Please design the cover for the long sides of a fan-cooled controller box. Both sides have the same screw pattern, and each box takes two covers, so 1,000 a year. A cover comes off whenever a circuit board is exchanged.

Measure y back from the front panel's rear face and h up from the case's underside, in mm. The cover sits between two plates, in an opening from h 3 to 265, on seats 1.5 below the plates' outer edges. It should finish flush with them. At the rear it hides the end panel's edge, whose outer face is at y 359.5.

M3 threads wait at y 100 and 258, h 8.5 and 259.5; at y 9, h 71 and 197; and at y 352.5, h 139.5. They sit in sawn pieces, so their places vary slightly. An M4 earth stud is welded inside at y 235, h 70.

Air blown in at the front must reach the rear vents. Room 10 to 40 °C. Allow 64 N fore and aft.

Flush on seats 1.5 mm deep means a 1.5 mm sheet. I leave it flat, because the sawn pieces behind it already carry the threads and a fold would add nothing. It is laser cut from 5052-H32, which takes the welded earth stud.

With plain through holes the blank has no inside or outside. One part therefore serves left and right, and only the face that gets the stud differs.

The sheet is 359 × 261 mm. That leaves 0.5 mm to the front panel and to each plate, and brings the rear edge level with the end panel's outer face. The seven holes are 3.9 mm, so the cover can shift 0.45 mm round its M3 screws to find threads that are slightly out of place, and still not touch the plates.

There are no vents, as air would escape through them before it had passed the boards.

If one screw took the whole 64 N, its hole would see 64 / (3 × 1.5) = 14 MPa, so the thickness is ample.

The part in OpenSCAD (millimetres):

```openscad
// Side cover.

$fn = 96;

M3_LOOSE = 3.9;
CASE_L = 358;
CASE_H = 268;
PLATE_T = 3;
COVER_T = 1.5;
COVER_GAP = 0.5;
REAR_T = 1.5;
RAIL_SCREW_Y = [100, CASE_L - 100];
RAIL_SCREW_H = 8.5;
FRONT_ANGLE_H = [CASE_H / 2 - 63, CASE_H / 2 + 63];
FRONT_ANGLE_Y = 9;
REAR_ANGLE_H = 139.5;
REAR_ANGLE_Y = 5.5;
COVER_SCREWS = [
    for (y = RAIL_SCREW_Y, h = [RAIL_SCREW_H, CASE_H - RAIL_SCREW_H]) [y, h],
    for (h = FRONT_ANGLE_H) [FRONT_ANGLE_Y, h],
    [CASE_L - REAR_ANGLE_Y, REAR_ANGLE_H]
];

module cover() {
    linear_extrude(COVER_T)
        difference() {
            translate([COVER_GAP, PLATE_T + COVER_GAP])
                square([CASE_L + REAR_T - COVER_GAP, CASE_H - 2 * (PLATE_T + COVER_GAP)]);
            for (p = COVER_SCREWS)
                translate(p)
                    circle(d = M3_LOOSE);
        }
}

cover();
```
